- Task: turn the hollow input of the reducer that rolls a robot's forearm. Wires pass through the middle.
- Datum: the shoulder on the reducer's input sleeve, 54 mm across.
- The sleeve is 45.04 mm across and 17 mm long from the shoulder, with a 5 mm parallel key.
- Driving pinion: module 1.5, 38 teeth, 20° pressure angle, 66 mm away, teeth from −0.5 to 17.5 mm.
- A fixed wall stands 20 mm from the shoulder.
- The pair shares 0.06 mm of backlash equally.
- Peak 7.2 N m at the pinion, reversing; about 2,300 rpm at this gear; grease.
- 600 a year.

With 66 mm between centres and module 1.5 the pair has 88 teeth, so this gear has 50 and slows the motor by 1.32. It is 78 mm over the tips.

The sleeve sets the bore at 45 mm, a light press fit that keeps the gear true, with a keyway for the torque. From the keyway's floor to the tooth roots 10.8 mm of metal remain, so the rim needs no thickening.

The gear is 17 mm long, the full sleeve, which leaves 3 mm to the wall. Its teeth take 15 mm of that and lie wholly within the pinion's width. A short hub of 58 mm bears on the shoulder.

Peak tooth force is 7.2 / 0.0285 ≈ 250 N. That is light for hardened and tempered 42CrMo4, so the blank is turned and the teeth finish-hobbed, with nothing ground but the bore.

The model, in FreeCAD:

```python
"""Roll gear. z = 0 is its toothed end, next to the wall; the hub meets the sleeve's shoulder at z = 17."""

import math
import FreeCAD as App
import Part
from FreeCAD import Vector

UP = Vector(0, 0, 1)
ORIGIN = Vector(0, 0, 0)
LEAD_IN = 0.5  # chamfer on pilots and seats
KEYS = {4: (1.5, 1.8), 5: (2, 2.3), 6: (2.5, 2.8), 12: (3, 3.3)}  # DIN 6885, by width: height over the shaft, depth in the hub


def polar(r, angle):
    return r * math.cos(math.radians(angle)), r * math.sin(math.radians(angle))


def spread(count, start=0):
    return [start + 360 * k / count for k in range(count)]


BACKLASH = 0.06  # of a mesh; half of it comes off the teeth of each gear
GEAR_4_X = (168, 185)
SLEEVE_4 = 45

module, teeth = 1.5, 50
width, hub, length = 15, 58, GEAR_4_X[1] - GEAR_4_X[0]
bore, key = SLEEVE_4, 5


def gear_blank():
    tip, hub_r, bore_r = module * (teeth + 2) / 2, hub / 2, bore / 2
    profile = [
        (tip - LEAD_IN, 0), (tip, LEAD_IN), (tip, width - LEAD_IN), (tip - LEAD_IN, width),
        (hub_r, width), (hub_r, length - LEAD_IN), (hub_r - LEAD_IN, length),
        (bore_r + LEAD_IN, length), (bore_r, length - LEAD_IN), (bore_r, LEAD_IN), (bore_r + LEAD_IN, 0),
    ]
    points = [Vector(r, 0, z) for r, z in profile]
    return Part.Face(Part.makePolygon(points + points[:1])).revolve(ORIGIN, UP, 360)


def keyway_floor():
    """From the axis."""
    return bore / 2 + KEYS[key][1]


def keyway():
    return Part.makeBox(keyway_floor(), key, length, Vector(0, -key / 2, 0))


pitch_r = module * teeth / 2
base_r, root_r, tip_r = pitch_r * math.cos(math.radians(20)), pitch_r - 1.25 * module, pitch_r + 1.1 * module


def flank(r, way):
    roll = math.acos(min(base_r / r, 1))
    half_tooth = (math.pi * module / 2 - BACKLASH / 2) / (2 * pitch_r) + math.tan(math.radians(20)) - math.radians(20) - math.tan(roll) + roll
    return Vector(*polar(r, 180 / teeth + way * (180 / teeth - math.degrees(half_tooth))), 0)


low = max(base_r, root_r + 0.1)
flanks = []
for way in (1, -1):
    curve = Part.BSplineCurve()
    curve.interpolate([flank(low + (tip_r - low) * (k / 6) ** 1.5, way) for k in range(7)])
    flanks.append(curve.toShape())
mouth = Part.LineSegment(flank(tip_r, 1), flank(tip_r, -1)).toShape()
root = Part.makePolygon([flank(low, -1), flank(root_r, -1), flank(root_r, 1), flank(low, 1)])
gap = Part.Face(Part.Wire([flanks[0], mouth, flanks[1]] + root.Edges)).extrude(UP * width)

gear = gear_blank()
gear = gear.cut([gap.rotated(ORIGIN, UP, a) for a in spread(teeth)])
gear = gear.cut(keyway())

result = gear.removeSplitter()
Part.show(result)
```
